- Holds one bearing of a crane wheel's axle, and must come off so that the wheel set can drop out.
- Distances are from the wheel's middle, along the axle.
- Bearing: sealed spherical roller, 80 × 140 × 40 mm, from 118 to 158 mm. The axle is to float 0.5 mm each way.
- Journal 80 mm, ending at 180 mm. On driven wheels a coupling hub starts there.
- Seat: a welded plate from 130 to 153 mm, bored 170.1 mm and open downwards over 144 mm. It has four M16 threads on a 204 mm circle, at −15, 55, 125 and 195° from the horizontal.
- Radial load 57 kN, upwards into the seat; wheel side forces act outwards.
- 32 a year, in scale dust.

All the working faces are round and share one axis, so this is a turned part, in C45. A 170 mm spigot fits the seat and presses on it with 57,000 / (170 × 23) = 14.6 N/mm². Round the 140 mm bearing it leaves a 15 mm wall.

The bearing's bore ends in a shoulder at 158.5 mm, 0.5 mm beyond the outer ring, which gives the float. The shoulder narrows to 126 mm and so touches only the outer ring. Side force goes through it to the 240 mm flange, 20 mm thick, and its four bolts. Their holes follow the seat's threads, clear of its open side.

The outer end closes to 81 mm round the 80 mm journal, which keeps coarse scale off the bearing's own seal. It stops at 178 mm, 2 mm short of the coupling hub.

CAD program (OpenSCAD, mm):

```openscad
// Axle box.

$fn = 240;

CLEAR_M16 = 17.5;
LEAD_IN = 1;
TRUCK_W = 300;
TRUCK_T = 20;
AXLE_BEARING = [80, 140, 40];  // BS2-2216-2RS
AXLE_SHOULDER = 118;
AXLE_END = 180;
AXLE_FLOAT = 0.5;
AXLE_BOX_D = 170;
AXLE_BOX_FLANGE = 240;
AXLE_BOX_IN = 115;
AXLE_BOX_T = 20;
AXLE_BOX_BOLTS = [-15 : 70 : 195];  // angles
AXLE_BOX_BOLT_R = 102;
AXLE_SEAT_T = 23;
AXLE_SEAT_FACE = TRUCK_W / 2 - TRUCK_T + AXLE_SEAT_T;

AXLE_BOX_FACE = AXLE_SEAT_FACE + AXLE_BOX_T;
AXLE_BOX_SHOULDER = AXLE_SHOULDER + AXLE_BEARING[2] + AXLE_FLOAT;
AXLE_BOX_OUT = AXLE_END - 2;
BEARING_BORE = AXLE_BEARING[1] + 0.02;
SHOULDER_BORE = 126;
AXLE_BORE = AXLE_BEARING[0] + 1;
AXLE_BORE_Z = 164;
eps = 0.01;

// Stepped contour (diameter, z): up the outside, then down the bore
AXLE_BOX = [
    [AXLE_BOX_D - 2 * LEAD_IN, AXLE_BOX_IN],
    [AXLE_BOX_D, AXLE_BOX_IN + LEAD_IN],
    [AXLE_BOX_D, AXLE_SEAT_FACE],
    [AXLE_BOX_FLANGE, AXLE_SEAT_FACE],
    [AXLE_BOX_FLANGE, AXLE_BOX_FACE],
    [AXLE_BOX_D, AXLE_BOX_FACE],
    [AXLE_BOX_D, AXLE_BOX_OUT - LEAD_IN],
    [AXLE_BOX_D - 2 * LEAD_IN, AXLE_BOX_OUT],

    [AXLE_BORE + 2 * LEAD_IN, AXLE_BOX_OUT],
    [AXLE_BORE, AXLE_BOX_OUT - LEAD_IN],
    [AXLE_BORE, AXLE_BORE_Z],
    [SHOULDER_BORE, AXLE_BORE_Z],
    [SHOULDER_BORE, AXLE_BOX_SHOULDER],
    [BEARING_BORE, AXLE_BOX_SHOULDER],
    [BEARING_BORE, AXLE_BOX_IN + LEAD_IN],
    [BEARING_BORE + 2 * LEAD_IN, AXLE_BOX_IN]
];

// A piece of revolution about z from its contour
module turned(contour) {
    rotate_extrude()
        polygon([for (p = contour) [p[0] / 2, p[1]]]);
}

difference() {
    turned(AXLE_BOX);
    for (a = AXLE_BOX_BOLTS)
        rotate([0, 0, a])
            translate([AXLE_BOX_BOLT_R, 0, AXLE_SEAT_FACE - eps])
                cylinder(d = CLEAR_M16, h = AXLE_BOX_T + 2 * eps);
}
```
